In the inlet of a 180 l/s turbopump, a post with the fixed half of a magnetic bearing has to be held on the axis while gas passes round it. The 304L housing offers a 102 mm bore, 8 mm long, behind a shoulder of 100 mm bore; from that shoulder, the post's 15.97 mm pilot runs from 6.7 to 10.7 mm, ahead of it is an M8 x 0.75 thread with a lock nut on the inlet side, and the magnet pack behind the pilot may be screwed 0.7 mm nearer. The rotor's end face, 46 mm across with a 30 mm opening, spins at 10 mm; the magnets pull the post away from the shoulder with up to 70 N, knocks add the jolts of a rotor weighing under 10 N, and the 1,500 parts a year see high vacuum, storage at −20 °C and baking at 120 °C.

Holding the post firmly and blocking little gas pull against each other, so the part is a thin rim and a small hub joined by three narrow arms. It is turned from a slice of 6061-T6, with rim and post seat in one chucking to keep them concentric, and the windows are then milled.

- **Arms:** 4 mm wide and 8 mm deep, they leave about 6,000 mm² open, 76% of the 100 mm inlet. Even as plain cantilevers, the thrust gives them only 70/3 × 32/(4 × 8²/6) = 18 MPa.
- **Rim:** 102.1 mm across, it is shrunk in with 0.1 mm interference, since the load pulls it off its shoulder. Cold storage takes 0.026 mm of that; baking tightens it, as aluminium expands more than steel.
- **Hub:** 6 mm of thread sets the post's depth and a 16 mm bore centres it. The 32 mm hub ends at 8 mm, clear of the rotor; only a 27 mm boss goes on to 10 mm, facing the rotor's opening, to lengthen the pilot bore.

The part in CadQuery (millimetres):

```python
"""Bearing spider."""

import cadquery as cq

EDGE = 0.5  # usual chamfer
SPIDER_FIT = 0.1
SPIDER_D = 102
SPIDER_Z = 5
SPIDER_T = 8
ARMS, ARM_W, SPIDER_RIM_D, SPIDER_HUB_D, WINDOW_R = 3, 4, 96, 32, 4.5
MAGNET_OFFSET = 0.2
INNER_MAGNET_D = 27
SHAFT_Z = 15
KEEPER_L = 3
POST_RING_L = 2.5
INNER_MAGNET_Z = SHAFT_Z + KEEPER_L + MAGNET_OFFSET
SET_D = 8
SET_L = 6
SET_RANGE = 0.7
PILOT_D = 16
SPIDER_L = INNER_MAGNET_Z - POST_RING_L - SET_RANGE - SPIDER_Z


def spider_windows():
    windows = cq.Workplane("XY").circle(SPIDER_RIM_D / 2).circle(SPIDER_HUB_D / 2).extrude(SPIDER_T)
    arm = cq.Workplane("XY").center(SPIDER_D / 4, 0).rect(SPIDER_D / 2, ARM_W).extrude(SPIDER_T)
    for i in range(ARMS):
        windows = windows.cut(arm.rotate((0, 0, 0), (0, 0, 1), i * 360 / ARMS))
    return windows.edges("|Z").fillet(WINDOW_R)


hub = cq.Workplane("XY").circle(INNER_MAGNET_D / 2).extrude(SPIDER_L)
spider = (
    cq.Workplane("XY")
    .circle((SPIDER_D + SPIDER_FIT) / 2)
    .extrude(SPIDER_T)
    .edges("%CIRCLE")
    .chamfer(EDGE)
    .union(hub)
    .faces(">Z")
    .workplane(origin=(0, 0, SPIDER_L))
    .cboreHole(SET_D, PILOT_D, SPIDER_L - SET_L)
    .faces(">Z")
    .edges(cq.selectors.RadiusNthSelector(0))
    .chamfer(0.3)
    .cut(spider_windows())
)

result = spider
```
